A robot arm's cast base needs a plate for its rating data, readable from the side for the life of the machine.

- The plate sits on a painted cone. Midway up the plate the cone's radius is 115.4 mm; it grows by 0.088 mm for each millimetre downward, so the wall leans 5°.
- Free area on the cone: 80 mm around and 60 mm high.
- The wall behind must not be drilled, since it closes a wiring space to IP54.
- No load. Indoor dust, splashes and wiping.
- No corner may stand off far enough to catch a cloth.
- 500 a year.

The wall may not be drilled, so the plate is glued and has no holes. It must then lie close to the cone without being forced.

It is 0.5 mm aluminium 5052, laser cut, engraved and rolled. This sheet takes the curve easily and does not rust. The plate is 54 mm wide and 42 mm high, inside the free area, with 3 mm corners that do not catch.

A true cone would need special rolling. A plain cylinder of 117 mm inner radius, tilted with the wall, is close enough. At the upper edge the cone's radius is about 114 mm, and over half the width the gap is 27²/2 × (1/114 − 1/117) = 0.08 mm. The glue fills that.

The rating data are engraved 0.1 mm deep in the flat sheet before it is rolled, since print could wear off under the wiping. This leaves 0.4 mm of metal behind the letters. The serial number differs on every plate, so the text is set for each machine and the program draws only the sheet.

The part in build123d (millimetres):

```python
"""Rating plate. The origin is the middle of its inner face; z looks out from the wall, and y runs down it."""

import functools
import math
from build123d import *

STOCK = 3  # on cast faces that are machined
BASE_PART_Z = 12  # the mould's parting
BASE_R0 = 121
BASE_R1 = 108
BASE_H = 173
LABEL, LABEL_T, LABEL_Z = (54, 42, 3), 0.5, 92  # rating plate, on the left
SIDES = {"+X": ((0, 1, 0), (1, 0, 0)), "-X": ((0, 1, 0), (-1, 0, 0)), "+Y": ((1, 0, 0), (0, 1, 0)),
         "-Y": ((1, 0, 0), (0, -1, 0)), "+Z": ((1, 0, 0), (0, 0, 1)), "-Z": ((1, 0, 0), (0, 0, -1))}


def side(looks, x=0, y=0, z=0, turn=0):
    """A work plane through a point, looking along an axis."""
    return Plane(Plane((x, y, z), *SIDES[looks]).location * Rot(0, 0, turn))


def on(looks, x=0, y=0, z=0, turn=0):
    return side(looks, x, y, z, turn).location


def outline(*points):
    """A closed sketch; a third number rounds that corner."""
    with BuildSketch() as sketch:
        Polygon(*[p[:2] for p in points], align=None)
        for x, y, r in (p for p in points if len(p) > 2):
            fillet(sketch.vertices().sort_by_distance((x, y, 0))[0], r)
    return sketch.sketch


def shape(size):
    """A circle of that diameter, or a rectangle (width, height, corner radius)."""
    with BuildSketch() as sketch:
        if not isinstance(size, tuple):
            Circle(size / 2)
        elif 2 * size[2] == min(size[:2]):
            SlotOverall(max(size[:2]), min(size[:2]), rotation=90 * (size[1] > size[0]))
        else:
            RectangleRounded(*size)
    return sketch.sketch


def spun(*points):
    """A solid of revolution about z from (radius, z) points; a third number rounds that corner."""
    return Solid.revolve((Plane.XZ * outline(*points)).face(), 360, Axis.Z)


def chamfered(points):
    """(radius, z) points in which a third number has become a chamfer."""
    out = []
    for before, p, after in zip(points[-1:] + points[:-1], points, points[1:] + points[:1]):
        for q in (before, after) if len(p) > 2 else ():
            part = p[2] / math.dist(p[:2], q[:2])
            out.append((p[0] + (q[0] - p[0]) * part, p[1] + (q[1] - p[1]) * part))
        out += [p] * (len(p) == 2)
    return out


BASE_LEAN = math.degrees(math.atan((BASE_R0 + 1.5 - BASE_R1) / (BASE_H + STOCK - BASE_PART_Z)))
LABEL_AT = BASE_R0 + 1.5 - (LABEL_Z - BASE_PART_Z) * math.tan(math.radians(BASE_LEAN))
LABEL_R = round(LABEL_AT + 2)


def lathe_part(*points):
    with BuildPart() as part:
        add(spun(*chamfered(list(points))))
    return part.part


@functools.cache
def make_ring(bore, outside, width):
    """A plain ring that stands on z = 0, from its two diameters; the plate is cut from one."""
    return lathe_part((bore / 2, 0), (outside / 2, 0), (outside / 2, width), (bore / 2, width))


w, h, corner = LABEL
with BuildPart() as plate:  # the rating data are engraved 0.1 deep in the flat sheet; their text is set for each machine, and not drawn
    add(on("+Y", 0, -h / 2, -LABEL_R) * make_ring(2 * LABEL_R, 2 * (LABEL_R + LABEL_T), h))
    extrude(shape((2 * LABEL_R * math.sin(w / 2 / LABEL_R), h, corner)), 8, both=True, mode=Mode.INTERSECT)

result = plate.part
```
